Two intermediate gears in a floor scrubber's brush drive each need a fixed pin to turn on. Measure from the floor of the blind seat in the nylon gear case.

The seat has a 7.93 mm bore and is 15.3 deep. The gear carries a PTFE-lined bronze bush to ISO 3547, 8 mm bore, 10 long, lying from 15.5 to 25.5; the maker asks for an f7 shaft. A steel cover, 1.5 thick, has its inner face at 25.7 and a 6.0 mm hole on the pin's axis. The pin must not work its way out, and the cover has to come off for service.

The gear turns at 456 rpm. At motor peak the tooth forces add up to 320 N across the pin. It runs greased, though detergent water may creep in over the years. 8,000 a year.

The bush decides the surface: f7 on 8 mm, hard and smooth. I turn the pin from 420 stainless, harden it to 52 HRC and grind it to 7.98. A 304 pin would resist water better but can't be hardened this way.

7.98 in the 7.93 seat is a light press in nylon. The full diameter runs to 25.5, so the bush bears over all its length but a 0.3 chamfer. There the pin steps down to a 5.9 spigot that enters the cover's hole. The shoulder stops 0.2 short of the cover: the pin is shut in without a clip, and the cover still seats freely. The total length is 28, so the spigot passes right through the cover.

Supported at both ends, the pin hardly notices the load. Even as a cantilever, 320 N × 5 mm on a 50 mm³ modulus gives 32 MPa. The bush sees 320 / (8 × 10) = 4 MPa. Chamfers at both ends help assembly.

CAD program (FreeCAD, mm):

```python
"""Idler pin. It is shut in between the floor of its seat and the gear cover."""

import FreeCAD as App
import Part
from FreeCAD import Vector

THIN = 2.5
DECK_X = (-189, 158)
CASE_FLOOR = DECK_X[1] + THIN
COVER_X = 186.2
IDLER_PIN = 7.98
PIN_EYE = 6
PIN_SHOULDER = COVER_X - 0.2 - CASE_FLOOR


def revolved(profile):
    """A turned piece from its profile (r, z)."""
    points = [Vector(r, 0, z) for r, z in profile]
    face = Part.Face(Part.makePolygon(points + points[:1]))
    return face.revolve(Vector(0, 0, 0), Vector(0, 0, 1), 360)


PIN_SPIGOT, PIN_L = PIN_EYE - 0.1, PIN_SHOULDER + 2.5

r, spigot = IDLER_PIN / 2, PIN_SPIGOT / 2

result = revolved([(0, 0), (r - 0.5, 0), (r, 0.5), (r, PIN_SHOULDER - 0.3), (r - 0.3, PIN_SHOULDER), (spigot, PIN_SHOULDER), (spigot, PIN_L - 0.5),
                 (spigot - 0.5, PIN_L), (0, PIN_L)])
Part.show(result)
```
